We need the main housing for a robot's hip and waist roll motor, 300 a year, for dry indoor use. Depths run back from the output face; both circles of eight start at 22.5°, the circle of sixteen at 0°.

The pelvis plate's rear face is at depth 18. It has a 94 mm bore and eight M4 threads on a 106 mm circle. The reducer, 94 mm across, passes through that bore and ends at depth 43. Its sixteen M3 × 45 screws sit on an 88 mm circle with their heads at depth 6. A 6803 bearing (17 × 26 × 5) starts at depth 47. The motor stator is 85 mm across, from depth 56 to 77. The rear case meets you at depth 80 with an 85 mm spigot, 98 mm outside, and eight M3 holes on a 91.5 mm circle, whose screws reach depth 71.

Peak loads are 217 N m of twist and 397 N m of tilt. The next motor's axis is 124 mm away, but the pelvis cover and its screw posts come closer, so stay within 115 mm across.

Everything here is concentric, so I turn it from 7075 bar. The stator bore and bearing seat are cut in one chucking, which keeps the motor's air gap even. The reducer seat follows in soft jaws.

A 114 × 7 mm flange lands on the pelvis plate. Tilt loads its worst screw with 2 × 397/(8 × 0.053) = 1.9 kN, which is why I want a strong alloy under the heads.

The reducer seat is 94 mm in a 98 mm body. The 2 mm wall is enough because the reducer itself fills it. A web behind it, 13 mm thick at the rim, takes the sixteen M3 threads 9 mm deep. It also holds the bearing against a 4 mm lip.

Round the stator the wall is 6.5 mm. That leaves 1.75 mm on each side of the rear case's M3 threads, which are 11 mm deep. Anodising protects the outside, with the fits masked.

The model, in build123d:

```python
"""Rotary housing L."""

import math
from functools import cache
from types import SimpleNamespace as Sizes
from build123d import *

SIDES = {"left": 1, "right": -1}
PITCH = {2: 0.4, 2.5: 0.45, 3: 0.5, 4: 0.7, 5: 0.8, 6: 1, 8: 1.25, 10: 1.5, 12: 1.75}
CLEARANCE = {2: 2.4, 2.5: 2.9, 3: 3.4, 4: 4.5, 5: 5.5, 6: 6.6, 8: 9}
COUNTERBORE = {2: 4.5, 2.5: 5, 3: 6, 4: 8, 5: 9.5, 6: 11}
LEAD_IN = 0.5
BEARING_PRESS = 0.01
X, Y, Z = Vector(1, 0, 0), Vector(0, 1, 0), Vector(0, 0, 1)
CUT = Mode.SUBTRACT
BEARINGS = {"6802": (15, 24, 5), "6803": (17, 26, 5), "71802 AC": (15, 24, 5), "71805 AC": (25, 37, 7), "71906 AC": (30, 47, 9), "7006 AC": (30, 55, 13)}  # bore, outside, width
ROTARY = {
    "S": Sizes(size="S", kind="S", across=62, length=78, skirt=20, housing_end=51, gear=55, gear_size=14, ratio=100, race=42, tilt=64, static=None, spacer=39, hub=4.5, output=34, output_circle=25, output_screw=4, output_count=6,
               bearing_front=6, head_seat=6, bearing_end=13, gear_end=25, gear_screw=3, gear_screw_length=25, gear_count=6, cup=36, stator=50, air_gap=31, stator_front=36,
               bearing="6802", tube=11, brake=36, brake_width=6, brake_circle=43, case_screw_length=35, board="small", rated=10, peak=36, brake_torque=0.3, grams=(80, 50, 70, 14, 35, 75, 25, 38)),
    "M": Sizes(size="M", kind="M", across=80, length=100, skirt=23, housing_end=70, gear=74, gear_size=20, ratio=120, race=56, tilt=160, static=16, spacer=58, hub=8, output=46, output_circle=37, output_screw=6, output_count=6,
               bearing_front=5, head_seat=8, bearing_end=17, gear_end=38, gear_screw=3, gear_screw_length=35, gear_count=8, cup=51, stator=68, air_gap=43, stator_front=49,
               bearing="6803", tube=13, brake=48, brake_width=9, brake_circle=58, case_screw_length=40, board="large", rated=52, peak=113, brake_torque=0.9, grams=(210, 150, 190, 35, 78, 200, 65, 95)),
    "L": Sizes(size="L", kind="L", across=98, length=111, skirt=18, housing_end=80, gear=94, gear_size=25, ratio=120, race=74, tilt=400, static=30, spacer=76, hub=8, output=56, output_circle=42, output_screw=6, output_count=8,
               bearing_front=6, head_seat=6, bearing_end=20, gear_end=43, gear_screw=3, gear_screw_length=45, gear_count=16, cup=63, stator=85, air_gap=54, stator_front=56,
               bearing="6803", tube=13, brake=60, brake_width=10, brake_circle=72, case_screw_length=40, board="large", rated=87, peak=217, brake_torque=1.5, grams=(430, 275, 300, 60, 143, 370, 120, 160)),
}  # race: the roller circle of the output bearing; tilt: the moment that it allows, N m; static: its C0, kN; spacer: the circular spline's bore round the cup; hub: the wave generator's length on the shaft
ROTARY_S, ROTARY_M, ROTARY_L = ROTARY.values()
ROTARY["yaw"] = ROTARY_YAW = Sizes(**{**vars(ROTARY_M), "kind": "yaw", "skirt": 20, "gear": 70, "race": 72, "tilt": 380, "static": 29, "spacer": 54, "output": 66, "output_circle": 34, "output_screw": 5, "bearing_front": 2, "head_seat": 7.5,
                                      "gear_screw": 5, "gear_screw_length": 20, "gear_count": 6, "grams": (355, 315, 230, *ROTARY_M.grams[3:])})
YAW_FLANGE, YAW_FLANGE_T, YAW_FLANGE_CIRCLE = 98, 8, 87
COVER_T = 5
LUGS = {"M": Sizes(x=45, depths=(40, 63), thickness=8, screw=5), "yaw": Sizes(x=48, depths=(35, 81), thickness=17, screw=6)}
FOOT_Y, LUG_MARGIN, LUG_STRIP_X, LUG_FILLET = 42, 7, 36, 6.2
DOWEL = 6
DOWEL_PLAY = 0.05
ROLL_FLANGE, ROLL_FLANGE_T, ROLL_FLANGE_CIRCLE = 114, 7, 106
SHROUD_FOOT = Sizes(x=LUGS["yaw"].x, depths=(46.5, 69.5), margin=4.5)


def polar(radius, degrees):
    return radius * math.cos(math.radians(degrees)), radius * math.sin(math.radians(degrees))


def circle_of(across, count, first=0):
    return [polar(across / 2, first + 360 * k / count) for k in range(count)]


def both_sides(half):
    """A symmetric outline from its half on the side of +u."""
    return [*half, *[(-p[0], *p[1:]) for p in reversed(half) if p[0]]]


def joined(bends):
    """A sketch of arcs (start, middle, end) and sharp corners (point,), with straight lines between them."""
    with BuildSketch() as sketch:
        with BuildLine():
            for bend, following in zip(bends, bends[1:] + bends[:1]):
                if len(bend) == 3:
                    ThreePointArc(*bend)
                if (bend[-1] - following[0]).length > 1e-6:
                    Line(bend[-1], following[0])
        make_face()
    return sketch.sketch


def round_corner(before, corner, after, radius):
    if not radius:
        return (corner,)
    back, on = (before - corner).normalized(), (after - corner).normalized()
    half = math.radians(back.get_angle(on)) / 2
    leg = radius / math.tan(half)
    return corner + back * leg, corner + (back + on).normalized() * (radius / math.sin(half) - radius), corner + on * leg


def outline(corners, radius=0):
    """A sketch through corners (u, v) or (u, v, corner radius)."""
    points = [Vector(*c[:2]) for c in corners]
    return joined([round_corner(points[k - 1], points[k], points[(k + 1) % len(points)], c[2] if len(c) > 2 else radius) for k, c in enumerate(corners)])


def belt(wheels):
    """A sketch wrapped anticlockwise round circles (u, v, r); a negative r is a hollow curve."""
    ways = [math.atan2(b[1] - a[1], b[0] - a[0]) + math.asin((a[2] - b[2]) / math.dist(a[:2], b[:2])) for a, b in zip(wheels, wheels[1:] + wheels[:1])]
    bends = []
    for k, (u, v, r) in enumerate(wheels):
        wrap = (ways[k] - ways[k - 1]) % math.tau if r > 0 else -((ways[k - 1] - ways[k]) % math.tau)
        bends.append(tuple(Vector(u + r * math.sin(ways[k - 1] + wrap * f), v - r * math.cos(ways[k - 1] + wrap * f)) for f in ((0, 0.5, 1) if r else (0,))))
    return joined(bends)


def oblong(u0, u1, v0, v1, radius=0):
    return outline([(u0, v0), (u1, v0), (u1, v1), (u0, v1)], radius)


def disc(across, u=0, v=0):
    with BuildSketch() as sketch:
        with Locations((u, v)):
            Circle(across / 2)
    return sketch.sketch


def prism(sketch, axis, start, end, mode=Mode.ADD):
    """Extrudes along X a sketch in (y, z), along Y one in (x, z), along Z one in (x, y)."""
    plane = Plane.YZ if axis is X else Plane.XZ if axis is Y else Plane.XY
    extrude(plane.offset(start * plane.z_dir.dot(axis)) * sketch, amount=abs(end - start), dir=axis * math.copysign(1, end - start), mode=mode)


def turned(profile, mode=Mode.ADD):
    """Revolves corners (diameter, z) about Z."""
    revolve(Plane.XZ * outline([(d / 2, z) for d, z in profile]), Axis.Z, mode=mode)


def chamfered(profile):
    """Corners (diameter, z) or (diameter, z, chamfer) with the chamfers drawn in."""
    points, out = [Vector(p[0] / 2, p[1]) for p in profile], []
    for k, p in enumerate(profile):
        legs = [(points[j % len(points)] - points[k]).normalized() * p[2] for j in (k - 1, k + 1)] if any(p[2:]) else [Vector()]
        out += [(round(2 * (points[k] + leg).X, 3), round((points[k] + leg).Y, 3)) for leg in legs]
    return out


def facing(point, way, across=None):
    """A place whose +z points that way."""
    return Plane(point, x_dir=across or (Y if abs(way.X) > 0.9 else X - way * way.X), z_dir=way).location


def spots(points, way, level):
    """Places on the face at that level which looks that way; the points are as in prism."""
    return [facing((level, u, v) if way.X else (u, level, v) if way.Y else (u, v, level), way) for u, v in points]


def bore(places, across, depth, above=0):
    with Locations(*[p * Pos(0, 0, above) for p in places]):
        Cylinder(across / 2, depth + above, align=(Align.CENTER, Align.CENTER, Align.MAX), mode=CUT)


def screw_holes(seats, size, depth, sunk=0):
    """Clearance holes under the heads' seats, with counterbores above them."""
    bore(seats, CLEARANCE[size], depth)
    if sunk:
        bore(seats, COUNTERBORE[size], 0, sunk)


def tapped(places, size, depth, through=False):
    bore(places, size, depth)
    if not through:
        bore(places, round(size - PITCH[size], 2), depth + 2 * PITCH[size])


def gear_spots(u, depth):
    return spots(circle_of(YAW_FLANGE_CIRCLE if u is ROTARY_YAW else u.gear - 2 * u.gear_screw, u.gear_count), Z, -depth)


def case_spots(u, depth):
    return spots(circle_of((u.across + u.stator) / 2, 8, 22.5), -Z, -depth)


def lug_spots(u, y=None):
    """The screws' seats, or their places on another face."""
    lugs = LUGS[u.kind]
    return spots([(s * lugs.x, -d) for s in (1, -1) for d in lugs.depths], -Y, y or FOOT_Y - lugs.thickness)


def lug_dowel_spots(u):
    """On the face that the lugs stand on."""
    lugs = LUGS[u.kind]
    return spots([(s * lugs.x, -sum(lugs.depths) / 2) for s in (1, -1)], -Y, FOOT_Y)


def shroud_spots(rise=0):
    return spots([(s * SHROUD_FOOT.x, -d) for s in (1, -1) for d in SHROUD_FOOT.depths], -Y, FOOT_Y - LUGS["yaw"].thickness - rise)


def roll_flange_spots(depth):
    return spots(circle_of(ROLL_FLANGE_CIRCLE, 8, 22.5), -Z, -depth)


def rotary_depths(u):
    """Where the parts behind the reducer begin."""
    brake = u.housing_end + 5
    return Sizes(front_bearing=u.gear_end + 4, rear_bearing=u.housing_end - 2, brake=brake, motor_ring=brake + u.brake_width + 0.2, output_ring=brake + u.brake_width + 3,
                 cover=u.length - COVER_T, floor=u.length - COVER_T - 1, port=u.length - COVER_T - 7)


def bearing_seat(u):
    _, outside, width = BEARINGS[u.bearing]
    return outside - BEARING_PRESS, width


def rotary_housing_profile(u):
    (seat, width), front = bearing_seat(u), rotary_depths(u).front_bearing
    wide, thick = {"L": (ROLL_FLANGE, ROLL_FLANGE_T), "yaw": (YAW_FLANGE, YAW_FLANGE_T)}.get(u.kind, (0, 0))
    flange = [*[(wide, z, LEAD_IN * (u is ROTARY_L)) for z in (-u.skirt, -u.skirt - thick)], (u.across, -u.skirt - thick)] if wide else [(u.across, -u.skirt)]
    return chamfered([(u.gear, -u.skirt, LEAD_IN), *flange, (u.across, -u.housing_end), (u.stator, -u.housing_end, LEAD_IN),
                      (u.stator, -u.stator_front), (u.air_gap + 4, -u.stator_front), (u.air_gap + 4, -front - width), (seat, -front - width, LEAD_IN), (seat, -front),
                      (seat - 3, -front), (seat - 3, -u.gear_end), (u.gear, -u.gear_end)])


def shoulder_foot(u):
    lugs = LUGS[u.kind]
    wide, face, root = lugs.x + LUG_MARGIN, FOOT_Y - lugs.thickness, u.across / 2 - 3
    foot = both_sides([(wide, FOOT_Y, 1), (wide, face, 1), (root, face, 5.5), (root, 5, 0)])
    prism(outline(foot) - disc(u.across - 4), Z, -u.housing_end, LUG_MARGIN - lugs.depths[0])


def yaw_foot(u):
    """Two strips with a relief between them; they run on beside the rear case as ears."""
    lugs, r = LUGS[u.kind], u.across / 2
    wide, face = lugs.x + LUG_MARGIN, FOOT_Y - lugs.thickness
    blend = math.sqrt((r + LUG_FILLET + 0.05) ** 2 - (face - LUG_FILLET) ** 2), face - LUG_FILLET, -LUG_FILLET
    half = [blend, (wide, face, 0), (wide, FOOT_Y, 0), (LUG_STRIP_X, FOOT_Y, 0), (LUG_STRIP_X - 8, r + 0.2 + LUG_FILLET, -LUG_FILLET)]
    prism(belt([(0, 0, r), *both_sides(half)]) - disc(u.across - 4), Z, -u.housing_end, -u.skirt - YAW_FLANGE_T)
    for s in SIDES.values():
        prism(oblong(s * LUG_STRIP_X, s * wide, face, FOOT_Y), Z, -lugs.depths[1] - LUG_MARGIN, -u.housing_end)


@cache
def make_rotary_housing(size, lugs=False):
    u = ROTARY[size]
    with BuildPart() as housing:
        turned(rotary_housing_profile(u))
        if lugs:
            (yaw_foot if u is ROTARY_YAW else shoulder_foot)(u)
            screw_holes(lug_spots(u), LUGS[size].screw, LUGS[size].thickness, 1)
            bore(lug_dowel_spots(u), DOWEL + DOWEL_PLAY, 0, LUGS[size].thickness + 1)
        if u is ROTARY_L:
            screw_holes(roll_flange_spots(u.skirt + ROLL_FLANGE_T), 4, ROLL_FLANGE_T)
        if u is ROTARY_YAW:
            tapped(gear_spots(u, u.skirt), u.gear_screw, YAW_FLANGE_T + 1)
            tapped(shroud_spots(), 3, 7)
        else:
            tapped(gear_spots(u, u.gear_end), u.gear_screw, u.head_seat + u.gear_screw_length - u.gear_end + 1)
        tapped(case_spots(u, u.housing_end), 3, 11)
    return housing.part


result = make_rotary_housing('L')
```
